This is the base of a small quadcopter, which joins four motors and carries all else. Positions in mm from its centre, x left, y aft.

- Motors, 19.2 mm across at the base, stand on top at (±91.5, ±92.3), each on four M3 screws on a 13 mm circle, along x and y. Users may fit motors with M3 on 16 × 16 mm or a 19 mm circle.
- A rotating washer and screw, 4.3 mm across, reach 2 mm below each motor's seat at its centre.
- M3 screws come from below for deck posts (±21, ±33), boards (±10, −6) and (±10, 14), radio posts (±11, 42) and (±8.5, 73), and a camera foot (0, −81) and (0, −91).
- Each motor lifts up to 8.5 N and may rise 0.5 mm.
- Hard landings, dry weather. As light as that stiffness allows.
- 500 a year.

Stiffness decides here, since 8.5 N stresses the arms to only about 16 MPa. I rout body and arms as one piece from 4 mm 7075-T6, which also resists bending for good in a hard landing.

Each arm tapers to 17 mm and has two triangular pockets with a diagonal between them. At least about 15 mm of metal remains across it, so the motor rises about 0.4 mm; 3 mm plate would give 0.9 mm.

Nose and tail are opened up around an 11 mm spine, which carries the camera screws, and 3.2 mm rims. The rear radio posts lie outside the spine, so round ears of 5 mm radius support them.

The motor pads are 30 mm across. Radial slots take both screw circles, separate holes take the square pattern, and a 6 mm bore clears the rotating washer. The arms' pockets have corners of 3.2 mm radius for the cutter. The deck-post holes are countersunk below.

The part in FreeCAD (millimetres):

```python
"""Bottom plate."""

import math
import FreeCAD as App
import Part
from FreeCAD import Vector

SUNK_D = 6.72  # ISO 10642 M3
M3_CLEAR = 3.2
M2_CLEAR = 2.2
SUNK_CLEAR = 3.4
BOTTOM_T = 4
EDGE_BREAK = 0.4
POCKET_R = 3.2
STANDOFF_GRID = (42, 66)
MOTOR_X, MOTOR_Y, PAD_D = 91.5, 92.3, 30
ARM_L = math.hypot(MOTOR_X, MOTOR_Y)
ARM_TIP_W, ARM_TAPER, MEMBER_W, BLEND_R = 17, 0.13, 5.5, 5
LARGE_POCKET = (54.5, 88.5, 5.4)  # corner centres: inner station, outer station, the corner at the diagonal
SMALL_POCKET = (106.1, 91.5, 0.9)
PAD_SQUARE, PAD_CIRCLE, MOUNT_CIRCLE, PAD_BORE = 16, 19, 13, 6  # M3 on 16 x 16 and 19; the slots reach in to the motor's circle
HULL = [(24.2, -105.3), (27, -45), (27, 45), (25.2, 80), (22, 95.5)]
NOSE_R, TAIL_R, RIM_W, SPINE_W = 21, 2, 3.2, 11
NOSE_BAY = [(13, -44), (30, -56.5), (30, -110)]
NOSE_BAY_ROOT = -49
TAIL_BAY = [(16, 45), (30, 55), (30, 92)]
TAIL_BAY_ROOT, EAR_R = 51, 5
LOBE_AT, LOBE_R, LOBE_BLEND_R = (13, 96), 9.5, 1.8  # the tail's cross bar swells into each window
SPARE_HOLES, TIE_HOLES = [(0, -30), (0, -40)], [(-10, -41), (10, -41)]
FOOT_SCREWS_Y = (-81, -91)
DECK_POSTS = [(-11, 42), (11, 42), (-8.5, 73), (8.5, 73)]
STACK_Y = 4
STACK_GRID = 20
ROTORS = [("front right", -1, -1, 1, 9), ("rear right", -1, 1, -1, 76), ("rear left", 1, 1, 1, 93), ("front left", 1, -1, -1, 26)]

ORIGIN, UP = Vector(0, 0, 0), Vector(0, 0, 1)
THICKNESS = Vector(0, 0, BOTTOM_T)


def grid(w, l, y=0):
    return [(sx * w / 2, y + sy * l / 2) for sy in (-1, 1) for sx in (-1, 1)]


def both_sides(half):
    return half + [(-x, y) for x, y in reversed(half)]


def arm_angle(side, end):
    return math.degrees(math.atan2(end * MOTOR_Y, side * MOTOR_X))


def arm_half(station):
    return ARM_TIP_W / 2 + ARM_TAPER * (ARM_L - station)


def polygon(points):
    corners = [Vector(x, y, 0) for x, y in points]
    return Part.Face(Part.makePolygon(corners + corners[:1]))


def disc(at, r):
    return Part.makeCylinder(r, BOTTOM_T, Vector(at[0], at[1], 0))


def uprights(prism):
    return [e for e in prism.Edges if e.BoundBox.ZLength > BOTTOM_T / 2]


def kinks(prism):
    """The upright edges at which a prism's sides meet at an angle."""
    found = []
    for e in uprights(prism):
        at = e.CenterOfMass
        normals = [f.normalAt(*f.Surface.parameter(at)) for f in prism.ancestorsOfType(e, Part.Face)]
        if normals[0].cross(normals[-1]).Length > 0.01:
            found.append(e)
    return found


def hull(inset=0):
    outline = polygon(both_sides(HULL))
    if inset:
        outline = outline.makeOffset2D(-inset)
    s = outline.extrude(THICKNESS)
    nose = [e for e in uprights(s) if e.CenterOfMass.y < s.BoundBox.YMin + 0.1]
    return s.makeFillet(NOSE_R - inset, nose)


def bay_window(bay, root):
    """The left window of the nose or the tail, between the spine and the rim."""
    corners = [(SPINE_W / 2, root), *bay, (SPINE_W / 2, bay[-1][1])]
    s = hull(RIM_W).common(polygon(corners).extrude(THICKNESS))
    if root > 0:
        s = s.cut(disc(DECK_POSTS[-1], EAR_R)).cut(disc(LOBE_AT, LOBE_R)).removeSplitter()
        s = s.makeFillet(LOBE_BLEND_R, [e for e in kinks(s) if e.CenterOfMass.y > LOBE_AT[1] - LOBE_R])
    return s.makeFillet(POCKET_R, kinks(s))


def truss_pockets():
    """The two pockets of an arm along +x; the diagonal runs between them."""
    pockets = []
    for way, (first, second, corner) in ((-1, LARGE_POCKET), (1, SMALL_POCKET)):
        edge = [(u, way * (arm_half(u) - MEMBER_W - POCKET_R)) for u in (first, second)]
        pockets.append(polygon([*edge, (first, corner)]).makeOffset2D(POCKET_R).extrude(THICKNESS))
    return pockets


def pad_slot():
    """The slot of a motor pad along +x, from the motor's circle to the pad's."""
    a, b, r = MOUNT_CIRCLE / 2, PAD_CIRCLE / 2, M3_CLEAR / 2
    outline = Part.Wire([
        Part.LineSegment(Vector(a, -r, 0), Vector(b, -r, 0)).toShape(),
        Part.Arc(Vector(b, -r, 0), Vector(b + r, 0, 0), Vector(b, r, 0)).toShape(),
        Part.LineSegment(Vector(b, r, 0), Vector(a, r, 0)).toShape(),
        Part.Arc(Vector(a, r, 0), Vector(a - r, 0, 0), Vector(a, -r, 0)).toShape(),
    ])
    return Part.Face(outline).extrude(THICKNESS)


body, pockets = hull(), truss_pockets()
windows = [bay_window(NOSE_BAY, NOSE_BAY_ROOT), bay_window(TAIL_BAY, TAIL_BAY_ROOT)]
arms = [arm_angle(side, end) for _, side, end, *_ in ROTORS]
pads = grid(2 * MOTOR_X, 2 * MOTOR_Y)

# Outline
tail = [e for e in uprights(body) if e.CenterOfMass.y > body.BoundBox.YMax - 0.1]
plate = body.makeFillet(TAIL_R, tail)
arm = polygon([(0, -arm_half(0)), (ARM_L, -ARM_TIP_W / 2), (ARM_L, ARM_TIP_W / 2), (0, arm_half(0))]).extrude(THICKNESS)
plate = plate.multiFuse([arm.rotated(ORIGIN, UP, angle) for angle in arms] + [disc(at, PAD_D / 2) for at in pads])
plate = plate.removeSplitter()
plate = plate.makeFillet(BLEND_R, kinks(plate))

# Pockets and windows
openings = [pocket.rotated(ORIGIN, UP, angle) for angle in arms for pocket in pockets]
for window in windows:
    openings += [window, window.mirror(ORIGIN, Vector(1, 0, 0))]
plate = plate.cut(openings)
plate = plate.makeChamfer(EDGE_BREAK, [e for e in plate.Edges if e.CenterOfMass.z > BOTTOM_T - 0.01])

# Holes
holes = []
slot = pad_slot()
for x, y in pads:
    holes.append(disc((x, y), PAD_BORE / 2))
    holes += [disc((x + dx, y + dy), M3_CLEAR / 2) for dx, dy in grid(PAD_SQUARE, PAD_SQUARE)]
    holes += [slot.rotated(ORIGIN, UP, angle).translated(Vector(x, y, 0)) for angle in (0, 90, 180, 270)]
for at in [*grid(STACK_GRID, STACK_GRID, STACK_Y), *DECK_POSTS, *SPARE_HOLES, *[(0, y) for y in FOOT_SCREWS_Y]]:
    holes.append(disc(at, M3_CLEAR / 2))
for at in TIE_HOLES:
    holes.append(disc(at, M2_CLEAR / 2))
for x, y in grid(*STANDOFF_GRID):
    holes.append(disc((x, y), SUNK_CLEAR / 2))
    holes.append(Part.makeCone(SUNK_D / 2, 0, SUNK_D / 2, Vector(x, y, 0)))  # 90 degree countersink from below
plate = plate.cut(holes)

result = plate
Part.show(result)
```
